A water-cooled motor needs a threaded connection point for each of its two hoses. The hose fittings are G1/4 to ISO 228 and need 11 mm of thread. They are tightened and undone by rental crews, so the connection must become a permanent, leak-tight part of the housing. The housing is 6061 aluminium, 92 mm across. For each connection it has a flat round seat, 24 mm across, sunk so that its floor lies 2 mm below the crown of the housing. In the middle is a pilot hole 10 mm across and 3.5 deep, then a 5 mm waterway. Water is at up to 4 bar, with inhibitor; outside there is cutting fluid. A spanner on the fitting must clear the housing. With two on each motor, we need 200 a year.

To become one with a 6061 housing, the boss is made of 6061 too and welded all round. It is turned from bar, and tapped only after welding, so heat can't warp the thread. Heat does soften the metal: within some 25 mm of the weld, and so in the whole boss, 6061-T6 keeps less than half its yield strength, about 100 MPa.

A pilot 9.9 mm across and 3 long centres it over the waterway. The foot is 23.9 across and 2 high, so it fills the sunk seat and its edge comes level with the housing's crown, where the weld runs. Above it a 2 mm cone leads to a 20 mm barrel.

The mouth stands 19 mm above the seat. That lifts the fitting's hexagon clear of the housing and keeps the end of the 11.5 mm thread 7.5 mm above the seat, away from the weld. The wall round the thread is 3.4 mm. Four bar pushes on the fitting with only about 54 N, so the wall is there for the spanner. Tightening to 20 N m clamps the fitting with about 7.6 kN and, with the twist, loads the wall to some 50 MPa, half of what the softened metal bears. The crews should be given that torque. A 5 mm bore carries the water on.

The model, in FreeCAD:

```python
"""Port boss. Z points out of the housing, from 0 at the pilot's end; the seat is at 3. Stations in the size table are distances from the housing's axis."""

import FreeCAD as App
import Part
from FreeCAD import Vector

EDGE = 0.3  # broken edge

PORT_THREAD = 13.16
PORT_TAP_DRILL = 11.8
PORT_TAP_DEPTH = 11.5
PORT_DRILL_DEPTH = 14.5
BOSS_D, BOSS_TOP_R, BOSS_SEAT_R, BOSS_SEAT_D, BOSS_FOOT_L, BOSS_FLARE_L = 20, 63, 44, 24, 2, 2
BOSS_PILOT_D, BOSS_PILOT_L, WATERWAY_D, WELD_GAP = 10, 3, 5, 0.1

rear = BOSS_SEAT_R - BOSS_PILOT_L
pilot_r = (BOSS_PILOT_D - WELD_GAP) / 2
seat_r = (BOSS_SEAT_D - WELD_GAP) / 2

# (radius, station)
outside = [
    (pilot_r - EDGE, rear),
    (pilot_r, rear + EDGE),
    (pilot_r, BOSS_SEAT_R),
    (seat_r - EDGE, BOSS_SEAT_R),
    (seat_r, BOSS_SEAT_R + EDGE),
    (seat_r, BOSS_SEAT_R + BOSS_FOOT_L),
    (BOSS_D / 2, BOSS_SEAT_R + BOSS_FOOT_L + BOSS_FLARE_L),
    (BOSS_D / 2, BOSS_TOP_R - EDGE),
    (BOSS_D / 2 - EDGE, BOSS_TOP_R),
]
inside = [
    (WATERWAY_D / 2, rear),
    (WATERWAY_D / 2, BOSS_TOP_R - PORT_DRILL_DEPTH),
    (PORT_TAP_DRILL / 2, BOSS_TOP_R - PORT_DRILL_DEPTH),
    (PORT_TAP_DRILL / 2, BOSS_TOP_R - PORT_TAP_DEPTH),
    (PORT_THREAD / 2, BOSS_TOP_R - PORT_TAP_DEPTH),
    (PORT_THREAD / 2, BOSS_TOP_R - EDGE),
    (PORT_THREAD / 2 + EDGE, BOSS_TOP_R),
]

# The half section, revolved about Z
points = [Vector(r, 0, station - rear) for r, station in outside + inside[::-1]]
half = Part.Face(Part.makePolygon(points + points[:1]))

result = half.revolve(Vector(0, 0, 0), Vector(0, 0, 1), 360)
Part.show(result)
```
